Background: a forming head hangs on an air cylinder. Cylinder and head together are set up or down over 45 mm on two vertical columns. This part joins the cylinder to the columns' bearings.

Requirements, from the point midway between the bearing blocks (x across, z up):
- Bearing blocks behind, 78 wide and 72 high, centred on x ±50. Each has four M6 screws on a 58 mm square.
- Cylinder in front, M5 screws at x ±17, z −67 and 43.
- A plate with the lead-screw nut sits on the top edge at z 90, held by two M5 screws at x ±18.
- In a jam the head pushes 393 N (bore 25 at 0.8 MPa, the highest air pressure) at a point 178 in front of the part's front face.
- 60 a year, indoors, dry.

Bearings behind and cylinder in front call for a flat plate between them. I mill it from 12 mm 6061, 180 wide and 180 high. The thickness gives the M5 and M6 screws full thread without nuts, and leaves room to tap M5 into the top edge, 11 deep.

The full width is needed only at the blocks, so the sides are 80 high there. Above and below, the outline tapers to 60 wide, which still covers the cylinder's screws and the nut plate. Corners are rounded by 6.

The jam sets the strength: 393 × 0.178 = 70 N m. It crosses the plate at a row of block screws, where 180 less four 6 mm holes leaves 156 mm. The stress is 19 MPa, and 6061-T6 yields at about 275.

Stiffness needs its own sum. The cylinder's two rows of screws, 110 apart, pass on the 70 N m as 640 N each. Suppose that the blocks held the plate only along their middle, and that it were everywhere as narrow as at the lower row, 105 net. It would then bend 0.06 mm at the lower row and 0.02 mm the other way at the upper. That is 0.08 mm over 110, or 0.13 mm at the jam, so the plate doesn't tilt the head noticeably.

CAD program (FreeCAD, mm):

```python
"""Carriage. x across, y up: the brief's z is y here, and its datum lies at y = 280. The front face is on z = 0, the back on z = -12."""

import FreeCAD as App
import Part
from FreeCAD import Vector

CARTON_W = 45
GUIDED = {  # compact guided cylinders (MGPM pattern), by bore
    25: dict(t=42, body=62, gap=6, plate=(91, 38, 10), side=34),  # with air cushions
}
SLIDES = {  # bore, stroke
    "top plate": (25, 125),
}
COLUMN_U = 80
COLUMN_PITCH = 100
HEAD_V, HEAD_T, HEAD_REST = 157, 10, CARTON_W + SLIDES["top plate"][1]
CARRIAGE, BLOCK_BOLTS, BLOCK_W = (180, 190, 370, 12), 58, 280  # width, from, to, thickness; bush blocks SC30UU
NUT_PLATE_BOLTS = 36
PITCH = {3: 0.5, 4: 0.7, 5: 0.8, 6: 1, 8: 1.25, 10: 1.5, 12: 1.75, 16: 2}
X, Y, Z = Vector(1, 0, 0), Vector(0, 1, 0), Vector(0, 0, 1)


def corners(dx, dy):
    return [(a * dx / 2, b * dy / 2) for a in (-1, 1) for b in (-1, 1)]


def drill(shape, points, way, d, depth):
    return shape.cut([Part.makeCylinder(d / 2, depth, Vector(*p), way) for p in points])


def blind(shape, points, way, d, depth):
    """Holes that end in the drill's point."""
    shape = drill(shape, points, way, d, depth)
    return shape.cut([Part.makeCone(d / 2, 0, 0.3 * d, Vector(*p) + way * depth, way) for p in points])


def tap(shape, points, way, d, depth):
    """Blind threads, drilled three pitches deeper."""
    shape = drill(shape, points, way, d, depth)
    return blind(shape, points, way, round(d - PITCH[d] + 0.01, 1), depth + 3 * PITCH[d])


def guided_length(axis):
    bore, stroke = SLIDES[axis]
    return GUIDED[bore]["body"] + stroke


def guided_face(axis):
    """From the cylinder's rear end to the face of its tool plate, drawn in."""
    size = GUIDED[SLIDES[axis][0]]
    return guided_length(axis) + size["gap"] + size["plate"][2]


def guided_holes(axis):
    """Mounting holes on the side that lies on a bracket."""
    bore, stroke = SLIDES[axis]
    size, first = GUIDED[bore], guided_length(axis) - 17
    return [(a * size["side"] / 2, -size["t"] / 2, z) for a in (-1, 1) for z in (first, first - (44 if stroke <= 100 else 110))]


def moved(place, points):
    return [place.multVec(Vector(*p)) for p in points]


MOUNTS = {  # rear end of the guided cylinder in the machine, measured from the carton's lower front corner
    "top plate": App.Placement(Vector(COLUMN_U, HEAD_V, HEAD_REST + HEAD_T + guided_face("top plate")), App.Rotation(X, 180)),
}

width, low, high, t = CARRIAGE
outline = [(-width / 2, BLOCK_W - 40), (-30, low), (30, low), (width / 2, BLOCK_W - 40), (width / 2, BLOCK_W + 40), (30, high), (-30, high), (-width / 2, BLOCK_W + 40)]
profile = Part.makePolygon([Vector(x, y, 0) for x, y in outline + outline[:1]])
carriage = Part.Face(profile).extrude(Vector(0, 0, -t))
upright = [e for e in carriage.Edges if abs(e.BoundBox.ZLength - t) < 0.01]
carriage = carriage.makeFillet(6, upright)

carriage = drill(carriage, [(p.x - COLUMN_U, p.z, 0) for p in moved(MOUNTS["top plate"], guided_holes("top plate"))], -Z, 5, t)
carriage = drill(carriage, [(a * COLUMN_PITCH / 2 + x, BLOCK_W + y, 0) for a in (-1, 1) for x, y in corners(BLOCK_BOLTS, BLOCK_BOLTS)], -Z, 6, t)
carriage = tap(carriage, [(a * NUT_PLATE_BOLTS / 2, high, -t / 2) for a in (-1, 1)], -Y, 5, 11)

result = carriage
Part.show(result)
```
